A belt joins the lift motor of a wafer robot to its ball screw. One part shall hold both on the robot's base plate. Datum: column axis on that plate, x across, y to the back, z up.

- Screw: upright at (-78, 0). Its 12 x 32 x 10 ball bearing, at z 32 to 42, takes up to 2,000 N downward. A 2 mm cap on top, with two M4 x 10 screws at (-78, ±23), holds the bearing in. A lock nut 21 across lies below it, z 26 to 32.
- Motor: axis (57, 0), 60 square, face at z 42, shaft down, pilot 50, four M5 threads on a 70 circle. It must shift 1.5 either way along x to tension the belt.
- Pulleys: 41 across, z 11 to 24.
- Room: x ±108, y up to 90. An air opening in the base, 70 across at (0, -81), stays free.
- Base: 20 thick, with four M5 threads at x -92 and -5, y ±38.
- Quantity: 40 a year.

Screw and motor need seats at one height with the belt running beneath, which makes a bridge. I mill it from one block of 6061-T6, 197 x 88 x 42, and anodise it with the bearing's seat masked.

The deck is 14 thick. The bearing sits 10 deep from above on a 4 mm lip, whose 26 hole clears the lock nut. At 2,000 N the lip shears at 2,000/(π x 32 x 4) = 5 MPa.

The channel below is 64 wide and 28 high, so the pulleys have 11.5 at either side. The motor's pilot and screws sit in slots of ±1.5. The screws come from below with their heads sunk in the deck, above the belt. The belt is therefore tensioned on the bench, before the base closes the channel.

The legs are 12 wide. Four M5 screws go down through them, sunk so that 15 is clamped. The front leg ends at y -44, 2 short of the air opening.

The part in build123d (millimetres):

```python
"""Drive bridge, about the column's axis. Heights count from the floor: the base plate's top, the brief's z 0, is at z 170."""

from math import asin, cos, pi, radians, sin
from typing import NamedTuple
from build123d import *

X, Y, Z = Vector(1, 0, 0), Vector(0, 1, 0), Vector(0, 0, 1)
CUT = Mode.SUBTRACT
PITCH = {2.5: 0.45, 3: 0.5, 4: 0.7, 5: 0.8, 6: 1, 8: 1.25, 12: 1.75, 16: 2}
CLEARANCE_D = {2.5: 2.9, 3: 3.4, 4: 4.5, 5: 5.5, 6: 6.6, 8: 9}
HEAD_D = {2.5: 4.5, 3: 5.5, 4: 7, 5: 8.5, 6: 10, 8: 13}
COUNTERSINK = 2.24


class Screws(NamedTuple):
    """A pattern of like screws: grip is the thickness that they clamp, out the way their heads look, at the points under the heads."""

    kind: str
    d: float
    length: float
    grip: float
    out: Vector
    at: list

    def moved(self, *places):
        """The pattern repeated at places that are turned alike."""
        return self._replace(out=way_in(places[0], self.out), at=[point_in(place, p) for place in places for p in self.at])

    def deep(self):
        """The pattern that a unit is tapped for if it goes on thinner walls too."""
        return self._replace(length=self.length + 2)


def core_d(d):
    return round(d - PITCH[d], 1)


def sink_d(screws):
    return HEAD_D[screws.d] + (1 if screws.kind == "Cap" else 2)


def point_in(frame, point):
    return (frame * Pos(Vector(point))).position


def way_in(frame, way):
    return point_in(frame, way) - frame.position


def facing(at, way, x_way=None):
    """The place at a point whose z runs along way."""
    return Location(Plane(Vector(at), x_way or (Y if abs(way.X) > 0.7 else X), way))


def grid(xs, ys, zs):
    """Every point with one of xs, one of ys and one of zs; a single number stands for itself."""
    xs, ys, zs = (v if isinstance(v, (tuple, list)) else [v] for v in (xs, ys, zs))
    return [(x, y, z) for x in xs for y in ys for z in zs]


def about(half, middle=0):
    return middle - half, middle + half


def row(first, step, count):
    return [first + step * k for k in range(count)]


def ring(d, count, z, start=0):
    return [(d / 2 * cos(radians(a)), d / 2 * sin(radians(a)), z) for a in row(start, 360 / count, count)]


def grown(span, by):
    return span[0] - by, span[1] + by


def mid(span):
    return (span[0] + span[1]) / 2


BEARER_Z = (100, 150)
BEARING_6201 = (12, 32, 10)
BELT_PITCH = 5
TAKE_UP = 1.5  # each belt's motor slides so far either way in slots; its screws stand clear of pulley and belt, and are tightened with the belt taut


class Motor(NamedTuple):
    """A motor whose shaft runs along +z from its face: across and long, pilot, shaft, and its flange's screws (size, circle)."""

    across: float
    long: float
    pilot: float
    shaft_d: float
    shaft_length: float
    screw_d: float
    circle: float
    square: bool = True
    count: int = 4
    flange: float = 0  # the thickness of a square flange on a round motor

    def screws(self, grip):
        length = next(n for n in (6, 8, 10, 12, 16, 20, 25) if n >= grip + 1.3 * self.screw_d)
        return Screws("Cap", self.screw_d, length, grip, Z, ring(self.circle, self.count, grip, 45))

    def taps(self):
        return Screws("Cap", self.screw_d, 2.2 * self.screw_d, 0, Z, ring(self.circle, self.count, 0, 45))


class Belt(NamedTuple):
    """The teeth of its two pulleys, and its stock length."""

    pinion: int
    wheel: int
    length: float

    def centres(self):
        """How far apart the pulleys stand when it is taut."""
        step, free = (self.wheel - self.pinion) * BELT_PITCH / (2 * pi), self.length - (self.wheel + self.pinion) * BELT_PITCH / 2
        apart = free / 2
        for _ in range(5):
            lean = asin(step / apart)
            apart = (free / 2 - lean * step) / cos(lean)
        return round(apart, 2)


LIFT_BELT = Belt(24, 24, 390)
ROBOT_FOOT_Z = (BEARER_Z[1], 170)
BALL_SCREW_X = -78
BRIDGE_X, BRIDGE_Y, BRIDGE_Z, BRIDGE_LEG = (-102, 95), about(44), (198, 212), 12
BRIDGE_SCREWS = Screws("Cap", 5, 25, 15, Z, grid((-92, -5), about(BRIDGE_Y[1] - BRIDGE_LEG / 2), ROBOT_FOOT_Z[1] + 15))
BEARING_CAP_SCREWS, SHOULDER_6201 = Screws("Button", 4, 10, 2, Z, grid(BALL_SCREW_X, about(23), BRIDGE_Z[1] + 2)), 26
LIFT_MOTOR = Motor(60, 118, 50, 12, 32, 5, 70)
LIFT_MOTOR_GRIP = 8
LIFT_MOTOR_X = BALL_SCREW_X + LIFT_BELT.centres()
LIFT_MOTOR_PLACE = facing((LIFT_MOTOR_X, 0, BRIDGE_Z[1]), -Z)


def outline(plane, corners):
    """A sketch through corners (u, v) or (u, v, radius)."""
    with BuildSketch(plane) as sketch:
        Polygon(*[c[:2] for c in corners], align=None)
        for u, v, radius in (c for c in corners if len(c) > 2):
            fillet(sketch.vertices().sort_by_distance((u, v, 0))[0], radius)
    return sketch.sketch


def blocks(size, middles, mode=Mode.ADD):
    with Locations(*middles):
        Box(*size, mode=mode)


def block(xs, ys, zs, mode=Mode.ADD):
    blocks([abs(s[1] - s[0]) for s in (xs, ys, zs)], [(mid(xs), mid(ys), mid(zs))], mode)


def rods(d, starts, way, length, mode=Mode.ADD):
    with Locations(*[Plane(Vector(p), z_dir=way) for p in starts]):
        Cylinder(d / 2, length, align=(Align.CENTER, Align.CENTER, Align.MIN), mode=mode)


def holes(d, starts, way, depth):
    rods(d, starts, way, depth, CUT)


def hole(d, start, way, depth):
    holes(d, [start], way, depth)


def turned(profile, place=Location(), mode=Mode.ADD):
    """A profile of (radius, z) corners revolved about the z of place."""
    revolve(place * outline(Plane.XZ, profile), Axis.Z.located(place), mode=mode)


def clear(*patterns, sink=0):
    """Clearance holes through what the screws clamp, counterbored as deep as sink."""
    for s in patterns:
        holes(CLEARANCE_D[s.d], s.at, -s.out, s.grip)
        if sink:
            holes(sink_d(s), s.at, s.out, sink)
        if s.kind == "Countersunk":
            r = COUNTERSINK * s.d / 2
            for p in s.at:
                turned([(0, 0), (r, 0), (0, -r)], facing(p, s.out), CUT)


def slots(d, middles, run, way, depth):
    """Slots in which a round of size d can move by the vector run to either side."""
    with BuildSketch(*[Plane(Vector(p), run, way) for p in middles]) as sketch:
        SlotCenterToCenter(2 * run.length, d)
    extrude(sketch.sketch, depth, dir=way, mode=CUT)


def tap(*patterns):
    """Tapped holes: the thread runs 1.5 pitches past the screw's tip, the core hole 2 pitches further."""
    for s in patterns:
        mouths, depth = [Vector(p) - s.out * s.grip for p in s.at], s.length - s.grip + 1.5 * PITCH[s.d]
        holes(s.d, mouths, -s.out, depth)
        holes(core_d(s.d), mouths, -s.out, depth + 2 * PITCH[s.d])


def motor_slots(motor, place, thickness, grip, along):
    """A seat on which the motor slides along its belt."""
    screws, run = motor.screws(grip).moved(place), along * TAKE_UP
    slots(motor.pilot + 0.1, [place.position], run, screws.out, thickness)
    slots(CLEARANCE_D[screws.d], screws.at, run, -screws.out, grip)
    if thickness > grip:
        slots(sink_d(screws), screws.at, run, screws.out, thickness - grip)


with BuildPart() as p:
    block(BRIDGE_X, BRIDGE_Y, (ROBOT_FOOT_Z[1], BRIDGE_Z[1]))
    block(BRIDGE_X, grown(BRIDGE_Y, -BRIDGE_LEG), (ROBOT_FOOT_Z[1], BRIDGE_Z[0]), CUT)
    hole(BEARING_6201[1], (BALL_SCREW_X, 0, BRIDGE_Z[1]), -Z, BEARING_6201[2])
    hole(SHOULDER_6201, (BALL_SCREW_X, 0, BRIDGE_Z[0]), Z, 14)
    motor_slots(LIFT_MOTOR, LIFT_MOTOR_PLACE, 14, LIFT_MOTOR_GRIP, X)
    clear(BRIDGE_SCREWS, sink=30)
    tap(BEARING_CAP_SCREWS)

result = p.part
```
